Lid for the front electronics box of a spraying drone. Millimetres; x across, y forward from the aircraft's centre, z up from the arm axes.

- Fixing points on the upper deck (top at z 27): (±92, 218), (±156, 155), with 3.9 holes, reached from below.
- The decks reach x ±169 and y 237, and the lower one has a tongue under each arm's seal; the lower one's underside is at z −27. Decks and beams continue toward the tank; the decks narrow to x ±158 at y 112, level with the beams' outer faces.
- Half-round foam seals, 6 thick and radius 31 with straight legs, surround three arms; the lid must squeeze them to radius 29. They end at (0, 243), facing y, and (±157.7, 198.2), facing 20° forward of x.
- Electronics rise to z 47.
- The tank's face stands at y 128, out to x ±147, from z 31 up. It lifts straight out.
- An antenna mast, foot 34 wide, stands at (−52, 175), with M3 threads 11.5 either side along y and a cable in its middle.
- Sun, pesticide, hosing.
- 500 a year; moulds open straight.

Sun and washing point to ASA, which keeps its colour and toughness outdoors. A shaped shell like this is moulded, and everything in it has to draw downward.

The wall is 2.5 mm with 1.5° of draft. The roof at z 55 leaves 5.5 mm over the electronics, and the rim at z −31 hangs 4 mm below the lower deck, so water drips off outside the box. Three arches of 29 mm radius open at the rim. They press on the arm seals and need no slide in the mould.

Toward the tank, the wall stops just above the deck and beams, so the lid drops over them. A notch there keeps at least 3 mm from the tank's face.

Four 7 mm bosses hang from the roof to the upper deck. Their 2.8 mm pilots take 3.5 mm thread-forming screws from below, so no screw pierces the roof. Only the mast does: one 6 mm cable hole and two 3.4 mm screw holes, all under its foot.

The model, in build123d:

```python
"""Front cover."""

import functools
import math
from build123d import *

SIDE_MOTOR, SIDE_HEADING, SIDE_REACH = (745, 412), 20, 625  # reach: from the root's shoulder to the rotor's axis
END_MOTOR, END_REACH = 680, 437
M3_CLEAR = 3.4
TAPPING_PILOT = 2.8
DRAFT = 1
BEAM_H = 50
DECK_T = 2
HALF_H = BEAM_H / 2
DECK_TOP = HALF_H + DECK_T
SEAL_T = 6
SEAL_R = 29
COVER_END, COVER_FACE, COVER_BULGE, COVER_BULGE_W = 110, 239, 3, 38
COVER_SIDE, COVER_END_X = 51, 165  # the crease beside a side arm, from its axis; half the width at the open end
COVER_RIM, COVER_SHOULDER, COVER_TOP, COVER_HIP = -31, 44, 55, 42
COVER_WALL, COVER_DRAFT, COVER_EDGE_R, COVER_CORNER_R = 2.5, 1.5, 6, 14
COVER_BOSSES = [(side * x, y) for side in (1, -1) for x, y in ((92, 218), (156, 155))]  # clear of all leads
COVER_BOSS_D = 7
BATTERY_NOTCH = [(52, 187, 6), (64, 138, 5), (104, 138, 4), (108, COVER_END, 5)]
COVER_MOUTH = [(160.8, COVER_END - 5, 0), (160.8, 140, 0), (120, 196, 0)]  # toward the tank it is open up to 3 above the upper deck
TANK_NOTCH = [(135, 131, 16), (153, COVER_END, 5)]
MAST_AT = (-52, 175)
MAST_BORE = 6
MAST_SCREW_Y = 11.5
UP = (Align.CENTER, Align.CENTER, Align.MIN)


def tan(degrees):
    return math.tan(math.radians(degrees))


def polar(r, degrees):
    return r * math.cos(math.radians(degrees)), r * math.sin(math.radians(degrees))


def rounded(corners, inset=0, plane=Plane.XY):
    """A face from anticlockwise corners (x, y, radius), with every side moved inward by inset."""
    points, radii = [], []
    for a, b, c in zip(corners[-1:] + corners[:-1], corners, corners[1:] + corners[:1]):
        u, v = (Vector(b[0] - a[0], b[1] - a[1]).normalized(), Vector(c[0] - b[0], c[1] - b[1]).normalized())
        points.append(Vector(b[0], b[1]) + Vector(-u.Y - v.Y, u.X + v.X) * (inset / (1 + u.dot(v))))
        radii.append(b[2] and max(b[2] - math.copysign(1, u.cross(v).Z) * inset, 0.8))
    arcs = []
    for a, b, c, r in zip(points[-1:] + points[:-1], points, points[1:] + points[:1], radii):
        u, v = (a - b).normalized(), (c - b).normalized()
        half = math.acos(u.dot(v)) / 2
        arcs.append((b + u * (r / math.tan(half)), b + (u + v).normalized() * (r / math.sin(half) - r), b + v * (r / math.tan(half))))
    edges = []
    for arc, following, r in zip(arcs, arcs[1:] + arcs[:1], radii):
        edges += ([Edge.make_three_point_arc(*arc)] if r else []) + [Edge.make_line(arc[2], following[0])]
    return plane * Face(Wire(edges))


def both_sides(half):
    """Corners on the +x side, followed by their mirror images."""
    return half + [(-x, y, r) for x, y, r in reversed(half)]


END_ROOT = Pos(0, END_MOTOR - END_REACH) * Rot(0, 0, 90)
SIDE_ROOTS = [Pos(s * SIDE_MOTOR[0], SIDE_MOTOR[1]) * Rot(0, 0, 90 - s * (90 - SIDE_HEADING)) * Pos(-SIDE_REACH, 0) for s in (1, -1)]
BOX_ROOTS = [SIDE_ROOTS[0], END_ROOT, SIDE_ROOTS[1]]  # the box's three arms: right, front, left


def box_outline(start):
    """Half of an end box's outline at the cover's rim, from y = start out to the end arm."""
    face = SIDE_ROOTS[0] * Pos(-1, 0)
    crease = (face * Pos(0, -COVER_SIDE)).position
    corner_x = face.position.X - (COVER_FACE - face.position.Y) * tan(SIDE_HEADING)
    start_x = COVER_END_X + (crease.X - COVER_END_X) * (start - COVER_END) / (crease.Y - COVER_END)
    return [(start_x, start, 0), (crease.X, crease.Y, COVER_CORNER_R), (corner_x, COVER_FACE, COVER_CORNER_R),
            (COVER_BULGE_W + 3 * COVER_BULGE, COVER_FACE, 8), (COVER_BULGE_W, COVER_FACE + COVER_BULGE, 8)]


def arch(r, low):
    """A half circle on two legs that flare by the draft."""
    with BuildSketch() as outline:
        with BuildLine():
            x, y = polar(r, DRAFT)
            ThreePointArc((x, y), (0, r), (-x, y))
            Polyline((-x, y), (-x - (y - low) * tan(DRAFT), low), (x + (y - low) * tan(DRAFT), low), (x, y))
        make_face()
    return outline.sketch


@functools.cache
def cover_body(rear, wall):
    """The cover as a solid (wall = 0), or the room inside it."""
    outline, rim = both_sides(box_outline(COVER_END - 70)), COVER_RIM - bool(wall)
    shoulder, lean = COVER_SHOULDER - 0.85 * wall, lambda z: wall + (z - COVER_RIM) * tan(COVER_DRAFT)
    notch = both_sides([(220, 0, 0), (220, COVER_END, 0)] + (BATTERY_NOTCH if rear else TANK_NOTCH)[::-1])
    with BuildPart() as body:
        loft([rounded(outline, lean(rim), Plane.XY.offset(rim)), rounded(outline, lean(shoulder), Plane.XY.offset(shoulder)),
              rounded([(x, y, r and r + (COVER_HIP if k not in (3, 6) else -COVER_HIP / 8)) for k, (x, y, r) in enumerate(outline)], COVER_HIP + wall / 8, Plane.XY.offset(COVER_TOP - wall))], ruled=True)
        fillet([e for e in body.edges().filter_by_position(Axis.Z, shoulder - 0.1, shoulder + 0.1) if e.center().Y > COVER_END - 50], COVER_EDGE_R - wall)
        add(drafted(notch, COVER_RIM - 2, COVER_TOP + 2, -DRAFT, -wall), mode=Mode.SUBTRACT)
    return body.part


def drafted(corners, z0, z1, degrees=DRAFT, inset=0):
    """A prism from z0 to z1 whose sides lean inward."""
    return Solid.make_loft([rounded(corners, inset + abs(z - z0) * tan(degrees), Plane.XY.offset(z)).outer_wire() for z in (z0, z1)], ruled=True)


rear = False

with BuildPart() as shell:
    add(cover_body(rear, 0))
    add(cover_body(rear, COVER_WALL), mode=Mode.SUBTRACT)
    add(drafted(both_sides(COVER_MOUTH), COVER_RIM - 1, DECK_TOP + 3), mode=Mode.SUBTRACT)
    for root in BOX_ROOTS:
        extrude(root * (Plane.YZ.offset(2) * arch(SEAL_R, COVER_RIM - 1)), -SEAL_T - 3, mode=Mode.SUBTRACT)
    with BuildPart(mode=Mode.ADD):
        with Locations([(x, y, DECK_TOP) for x, y in COVER_BOSSES]):
            Cone(COVER_BOSS_D / 2 - 0.2, COVER_BOSS_D / 2 + 0.2, COVER_TOP - DECK_TOP, align=UP)
            Cone(TAPPING_PILOT / 2, TAPPING_PILOT / 2 - 0.25, COVER_TOP - DECK_TOP, align=UP, mode=Mode.SUBTRACT)
        add(cover_body(rear, COVER_WALL / 2), mode=Mode.INTERSECT)
    for y, d in () if rear else ((0, MAST_BORE), (MAST_SCREW_Y, M3_CLEAR), (-MAST_SCREW_Y, M3_CLEAR)):
        with Locations((MAST_AT[0], MAST_AT[1] + y, COVER_TOP)):
            Hole(d / 2, COVER_WALL)

result = shell.part
```
